- Upper jaw of hand-held locking pliers. It grips sheet and round work from 6 to 26.9 mm, and backs up a wire cutter.
- Datum: the moving jaw's pivot, x forward along the bite, y up into this jaw. The tips are at x = 53.5.
- Held in a steel channel, 7.35 mm between its cheeks, with 2 mm inside corners. The cheeks reach forward to x = 18.3. The channel's back is about 16.5 mm above the pivot and drops 10.5° to the rear.
- Two 6 mm fasteners, at (8.0, 11.7) and (-13.1, 4.7).
- The moving jaw's boss, 5.5 mm in radius, turns at the datum. Its heel must be stopped at 47° by a face on a radius 2° below the bite, behind the pivot, about 8 mm out.
- The cutting edge lands at x = 12 to 22, y = 0.
- Wide open, a 5.4 mm spring runs from (-11.0, -8.0) to (-55.5, 1.5).
- Load: 3.4 kN at x = 37.5. It must bite class 8.8 bolts.
- 200,000 a year.

The jaw has to be hard at the teeth, wide at the grip and narrow in the channel. I forge it in 42CrMo4 with 5° of draft, broach the teeth, harden it to 52 HRC and grind the flanks to 7.3 mm. The toothed pad stays 11 mm wide.

Eight coarse teeth curve 2.3 mm away from the bite. Their front crests slope back about 22°, so they still hook a 26.9 mm pipe when this jaw leans 16°. Five fine teeth at the tip hold sheet. All teeth stand 0.1 mm back, so the cutter meets its flat anvil first.

The tang fills the channel up to its back, with 1.9 mm chamfers to clear the corners. If the fasteners take everything, the front one carries 3.4 × 50.6 / 22.2 = 7.7 kN. A recess of 7.4 mm radius clears the boss by 0.4 mm at the closest point. Behind it is the stop land, and there the underside swells to leave 3.5 mm of metal round the rear hole at the parting plane, and 3.2 mm at the flanks, while clearing the spring.

The part in CadQuery (millimetres):

```python
"""Fixed jaw. The origin is the moving jaw's pivot, but X runs to the rear along the bite, so that the brief's x is -X here. JAW_PINS and TANG have X along the channel instead."""

import cadquery as cq
import math

JAW_PINS = [(-10, 10), (12, 7)]
BITE_ANGLE = 10.5  # between the bite and the channel
RIVET = (6, 8, 1.6)
HOLE = RIVET[0]
FIXED_JAW = 7.3
PAD, PAD_END = 11, -22.4  # thickness of the toothed pad, and where it ends
DRAFT, STEP_DRAFT = 5, 15
TIP = -53.5
FINE_COUNT, FINE_PITCH, FINE_DEPTH = 5, 1.1, 0.6
COARSE_START, COARSE_COUNT, COARSE_PITCH, COARSE_DEPTH = -47.5, 8, 2.5, 1.7
ROOT = 0.5  # radius between the coarse teeth, as sharp corners crack in the quench
OVAL = 2.3  # how far the coarse teeth curve away from the bite
TOOTH_GAP = 0.1  # from the bite, so that the cutter meets its anvil first, for all the pivot's play; clamping harder closes it
THROAT = 1.3  # relief before and behind the cutter
CUTTER_START, CUTTER_END = -22, -12
FORGED_BITE = [(-8, 0.8, 0), (-11, -0.5, 3), (-22, -0.5, 3), (-24, 0.6, 2), (-28, -0.5, 2), (-37.5, 2.6, 22), (-47, -0.5, 4), (TIP, -0.5, 0)]  # with stock for the broach
PAD_OUTLINE = [(-58, -3, 0), (-58, 5.2, 0), (-46, 6.2, 10), (-37, 9.3, 18), (-27, 8.5, 7), (PAD_END, 2, 3), (PAD_END, -3, 0)]
FIXED_JAW_BACK = [(TIP, 4.6, 8), (-40, 16, 45)]
TANG_TOP, TANG_CHAMFER = 16.3, 1.9  # it fills the channel up to its back
TANG_LENGTH = 19.5
TANG = [(-23.3, TANG_TOP, 2), (3, TANG_TOP, 30), (21, 12, 3), (TANG_LENGTH, 2.5, 3), (12.5, -0.7, 6)]  # with X along the channel; it swells round the rear rivet, clear of the spring
TANG_STOP, TANG_ANGLE = 9, -2  # reach from the pivot and slope of the land on its underside that stops the open jaw
RECESS, RECESS_CENTRE = 7.4, (0, -1.5)  # for the moving jaw's boss
ANVIL_CHAMFER = 0.8


def turned(point, angle):
    x, y = point
    c, s = math.cos(math.radians(angle)), math.sin(math.radians(angle))
    return x * c - y * s, x * s + y * c


def outline(corners, z=0, inset=0):
    """A closed wire with rounded corners, which run clockwise; inset moves all its sides inward."""
    path = cq.Workplane("XY", origin=(0, 0, z))
    for i, (x, y, radius) in enumerate(corners):
        before, after = corners[i - 1], corners[(i + 1) % len(corners)]
        point = cq.Vector(x, y)
        u = (point - cq.Vector(*before[:2])).normalized()
        v = (cq.Vector(*after[:2]) - point).normalized()
        turn, spread = u.x * v.y - u.y * v.x, 1 + u.dot(v)
        point = point + cq.Vector(u.y + v.y, -u.x - v.x) * (inset / spread)
        if radius:
            radius += math.copysign(inset, turn)  # hollow corners grow, the others shrink
        reach = radius * abs(turn) / spread
        start = point - u * reach
        path = path.lineTo(start.x, start.y) if i else path.moveTo(start.x, start.y)
        if radius:
            middle = point + (v - u).normalized() * (radius / math.sqrt(spread / 2) - radius)
            end = point + v * reach
            path = path.threePointArc((middle.x, middle.y), (end.x, end.y))
    return path.close()


def corner(reach, angle, radius):
    return (*turned((reach, 0), angle), radius)


def drafted(corners, z, height, angle):
    """A prism that stands on z and narrows upward by that angle."""
    inset = height * math.tan(math.radians(angle))
    wires = [outline(corners, z).val(), outline(corners, z + height, inset).val()]
    return cq.Workplane(obj=cq.Solid.makeLoft(wires, True))


def half_jaw(corners, thickness):
    """The upper half of the jaw, drafted from the parting plane, with its raised pad."""
    recess = cq.Solid.makeCone(
        RECESS,
        RECESS + PAD / 2 * math.tan(math.radians(DRAFT)),
        PAD / 2,
        cq.Vector(*RECESS_CENTRE, 0),
    )
    above = (
        cq.Workplane("XY")
        .box(-3 * TIP, -2 * TIP, PAD / 4, centered=(True, True, False))
        .translate((0, 0, thickness / 2))
        .cut(drafted(PAD_OUTLINE, thickness / 2, PAD / 4, STEP_DRAFT))
    )
    return drafted(corners, 0, PAD / 2, DRAFT).cut(cq.Workplane(obj=recess)).cut(above)


def bevel(land, angle, width, side, start=CUTTER_START, end=CUTTER_END):
    """The wedge that is taken from the upper half of a jaw along an edge on X."""
    slope = [(-1, land / 2), (0, land / 2), (width, land / 2 + width * math.tan(math.radians(angle))), (width + 1, PAD / 2), (-1, PAD / 2)]
    spread = PAD * math.tan(math.radians(DRAFT))
    ends = (
        cq.Workplane("XZ")
        .polyline([(start, 0), (end, 0), (end + spread, PAD), (start - spread, PAD)])
        .close()
        .extrude(PAD, both=True)
    )
    return (
        cq.Workplane("YZ")
        .polyline([(side * y, z) for y, z in slope])
        .close()
        .extrude(-TIP, both=True)
        .intersect(ends)
    )


def bite(seat=0):
    """What the broach takes from a jaw: fine teeth, coarse teeth on a curve, and the seat of the cutter."""
    fine = [(COARSE_START - (FINE_COUNT - k / 2) * FINE_PITCH, FINE_DEPTH * (k % 2), 0) for k in range(2 * FINE_COUNT)]
    coarse = [(COARSE_START + k / 2 * COARSE_PITCH, OVAL * (1 - (k / COARSE_COUNT - 1) ** 2) + COARSE_DEPTH * (k % 2), ROOT * (k % 2)) for k in range(2 * COARSE_COUNT)]
    last = COARSE_START + COARSE_COUNT * COARSE_PITCH
    teeth = [(x, y + TOOTH_GAP, r) for x, y, r in [(TIP - 1, 0, 0), *fine, *coarse, (last, THROAT / 2, 0)]]
    cutter = [(last + 1, THROAT), (CUTTER_START - 1, THROAT), (CUTTER_START, seat), (CUTTER_END, seat), (CUTTER_END + 1, THROAT), (CUTTER_END + 4, THROAT)]
    return outline([*teeth, *[(x, y, 0) for x, y in [*cutter, (CUTTER_END + 4, -5), (TIP - 1, -5)]]])


def fixed_jaw_forging():
    tang = [(*turned((x, y), -BITE_ANGLE), r) for x, y, r in TANG]
    chamfer_edge = (
        bevel(FIXED_JAW - 2 * TANG_CHAMFER, 45, TANG_CHAMFER + 1, -1, TANG[0][0] + 1, TANG_LENGTH)
        .translate((0, TANG_TOP, 0))
        .rotate((0, 0, 0), (0, 0, 1), -BITE_ANGLE)
    )
    shape = [*FORGED_BITE, *FIXED_JAW_BACK, *tang, corner(TANG_STOP, TANG_ANGLE, 1.5), (0, 0, 0)]
    half = (
        half_jaw(shape, FIXED_JAW)
        .cut(bevel(FIXED_JAW - 2 * ANVIL_CHAMFER, 45, 1, 1))
        .cut(chamfer_edge)
    )
    return half.union(half.mirror("XY"))


pin_holes = (
    cq.Workplane("XY")
    .pushPoints([turned(pin, -BITE_ANGLE) for pin in JAW_PINS])
    .circle(HOLE / 2)
    .extrude(PAD, both=True)
)

result = fixed_jaw_forging().cut(bite().extrude(PAD, both=True)).cut(pin_holes)
```
